Our washing drone's arms fold for the van. Please design the hinge half that stays on the hull. One part serves all four arms: 800 a year.

Datum: arm axis at the hinge, X outward, Z along the hinge screw, mm.

- Frame: 25 bore, 24.5 deep, its face at x = −54. M3 screws enter along +Z or −Z at x = −58.5 and −68.5 on front arms. On rear arms they enter 17° off Z, on the −Y side, at −63.5 and −73.5.
- Arm: a tongue 11 thick, with a 0.5 friction washer on each face, turns about y = 12. Its heel corner, 6.5 outward of the screw and 4.8 beyond it, must stop at 105° toward +Y.
- Hinge screw: 5 mm shoulder, 22 long, then M4. Its nut sets the drag.
- Locking sleeve: bore 32.6 at x = 8, 31 at x = 20.
- Wires: a 5.8 bundle, in a seal for a 16 bore.
- Hull covers: they reach out to x = −9.5 round this part, and their rubber bead seals on a 26.5 diameter from x = −12 to −10.

Worst load: 42 N of lift at x = 312. Grit and water get in.

The part is mostly round, so it is turned from 7075-T6. Slot and flats are then milled, and hard anodising protects the cone from the sleeve's wear. All sizes are finished ones: a 0.05 mm layer adds 0.05 mm to a diameter and takes as much from a bore, so the spigot is turned to 24.91 mm and the hinge screw's hole reamed to 5.05 mm beforehand, and the M3 threads are plugged.

A 24.96 mm spigot, 24 mm long, enters the frame up to a 26.5 mm shoulder. The bore is 16 mm there for the seal, then 22 mm for the wires. The thinnest tube, 26.5 over 22 mm, carries 42 N × 365 mm = 15.3 N·m at the frame, which is 16 MPa.

The 12 mm slot takes the tongue and both washers. It ends at x = −6.3, because the heel corner arrives there at 105°: 6.5 cos 105° − 4.8 sin 105°. Flats for the screw's head and nut are 23 mm apart, 1 mm more than the shoulder, so the nut squeezes the fork. The collar round them is 40 mm, which puts the flats' edge at y = 16.4, under the whole nut and all but 0.1 mm of the 9 mm head. On a 36 mm collar, the sleeve's own size, the flats would end at y = 13.85. The screw's hole reaches 14.5, so it would break out of the side, and head and nut would lack up to a third of their support.

The nose matches the sleeve's cone, about 4° a side. Eight M3 threads cover the front and rear patterns on both faces, so the part also works turned over.

The model, in build123d:

```python
"""Arm root."""

from math import cos, radians, sin, tan
from build123d import *

UP = (0, 0, 1)
DOWN = (0, 0, -1)
BOTH = (1, -1)
PITCH = {2: 0.4, 2.5: 0.45, 3: 0.5, 4: 0.7, 5: 0.8}
HINGE_ROLL, FOLD = 17, 105  # the rear arms fold first, and upward, so that the front arms pass under them
ARM_D = 25
ROOT_END, ROOT_SEAT, NOSE_END, FRONT_ROOT_SCREWS, REAR_ROOT_SCREWS = -78, -54, 20, (-58.5, -68.5), (-63.5, -73.5)
ROOT_WAY = 16
PIN_Y = 12
PIN_D = 5
FORK_GAP = 12
EYE_R = 4.8
HEEL = 6.5
CONE_D, CONE_TIP = 32.6, 31  # the sleeve wedges on the root's nose, at 4 degrees a side
SLOT_END = HEEL * cos(radians(FOLD)) - EYE_R * sin(radians(FOLD))  # the tongue's heel stops here
# The 40 mm collar keeps the hinge screw's hole, and the seats of its head and nut, inside the flats
ROOT = ([(24.96, ROOT_END, 0.8), (24.96, ROOT_SEAT), (26.5, ROOT_SEAT), (26.5, -9), (40, -9, 1.5), (40, 7.2, 0.5), (CONE_D, 7.2), (CONE_D, 8), (CONE_TIP, NOSE_END, 0.8)],
        [(ROOT_WAY, ROOT_END, 0.8), (ROOT_WAY, ROOT_SEAT - 1), (22, ROOT_SEAT + 0.8), (22, NOSE_END, 0.8)])


def seat(at, out=UP, x=None):
    """A place whose Z points along out."""
    return Plane(origin=at, z_dir=out, x_dir=x).location if x else Plane(origin=at, z_dir=out).location


def brick(x0, x1, y0, y1, z0, z1):
    return Solid.make_box(abs(x1 - x0), abs(y1 - y0), abs(z1 - z0), Plane(origin=(min(x0, x1), min(y0, y1), min(z0, z1))))


def plain(at, along, d, depth, **more):
    return {"at": tuple(at), "along": tuple(along), "d": d, "depth": depth, **more}


def tapped(at, along, size, depth, pitch=None):
    lead = pitch or PITCH[size]
    return plain(at, along, round(size - lead, 2), depth + 3 * lead, tap=size, tap_depth=depth, pitch=lead)


def reamed(at, along, d, depth):
    return plain(at, along, round(d - 0.2, 1), depth, ream=d)


def drill(holes):
    """Cuts holes, with their threads and drill points, from the part being built."""
    tools = []
    for h in holes:
        r = h.get("ream", h["d"]) / 2
        side = [(h["tap"] / 2, 0), (h["tap"] / 2, h["tap_depth"]), (r, h["tap_depth"])] if "tap" in h else [(r + h["lead"], 0), (r, h["lead"])] if "lead" in h else [(r, 0)]
        point = 0 if h.get("flat") else r * tan(radians(31))
        section = Face(Wire.make_polygon([(x, 0, z) for x, z in [(0, 0), *side, (r, h["depth"]), (0, h["depth"] + point)]]))
        tools.append(seat(h["at"], h["along"]) * Solid.revolve(section, 360, Axis.Z))
    if tools:
        add(tools, mode=Mode.SUBTRACT)


def chamfered(steps, inward=True):
    """A turned profile as (radius, place) points, with its chamfers worked in."""
    points = [Vector(s[0] / 2, s[1]) for s in steps]
    face = Vector(-1 if inward else 1, 0)
    around, out = [points[0] + face, *points, points[-1] + face], []
    for before, here, after, step in zip(around, around[1:], around[2:], steps):
        out += [here + (p - here).normalized() * step[2] for p in (before, after)] if len(step) > 2 else [here]
    return [(p.X, p.Y) for p in out]


def half_section(profile, axis=Axis.Z):
    outside = chamfered(profile[0])
    inside = chamfered(profile[1], False) if profile[1] else [(0, outside[0][1]), (0, outside[-1][1])]
    return Face(Wire.make_polygon([(r, 0, z) if axis == Axis.Z else (z, -r, 0) for r, z in outside + inside[::-1]]))


def spot(place, *point):
    return tuple((place * Pos(*point)).position)


def aim(place, direction):
    return tuple(Vector(spot(place, *direction)) - place.position)


def radial(x, angle, radius):
    """A point on a cylinder about X, turned from Z, and the way inward from it."""
    turn = Rot(angle, 0, 0)
    return spot(turn, x, 0, radius), aim(turn, DOWN)


ROOT_HOLES = [tapped(*radial(x, angle, ARM_D / 2), 3, 6) for roll, stations in ((0, FRONT_ROOT_SCREWS), (HINGE_ROLL, REAR_ROOT_SCREWS)) for x in stations for angle in (roll, 180 - roll)]
PIN_SEAT, PIN_FLAT = 11.5, 6
ROOT_PIN_HOLE = reamed((0, PIN_Y, PIN_SEAT), DOWN, PIN_D, 2 * PIN_SEAT + 1)

with BuildPart() as root:
    revolve(half_section(ROOT, Axis.X), Axis.X)
    with BuildSketch(Plane.XZ):  # slot for the tongue, with relieved corners
        with Locations((SLOT_END, 0)):
            Rectangle(40, FORK_GAP, align=(Align.MIN, Align.CENTER))
        with Locations((SLOT_END + 1.2, 0)), GridLocations(0, FORK_GAP - 2.4, 1, 2):
            Circle(2.2)
    extrude(amount=-21, mode=Mode.SUBTRACT)  # out past the collar
    add([brick(-PIN_FLAT, PIN_FLAT, PIN_Y - PIN_FLAT, 20, s * PIN_SEAT, s * 20) for s in BOTH], mode=Mode.SUBTRACT)  # flats for the bolt's head and nut
    fillet([e for e in root.edges().filter_by(Axis.Z) if abs(abs(e.center().X) - PIN_FLAT) < 0.01 and abs(e.center().Y - PIN_Y + PIN_FLAT) < 0.01], 2.2)
    drill([ROOT_PIN_HOLE, *ROOT_HOLES])

result = root.part
```
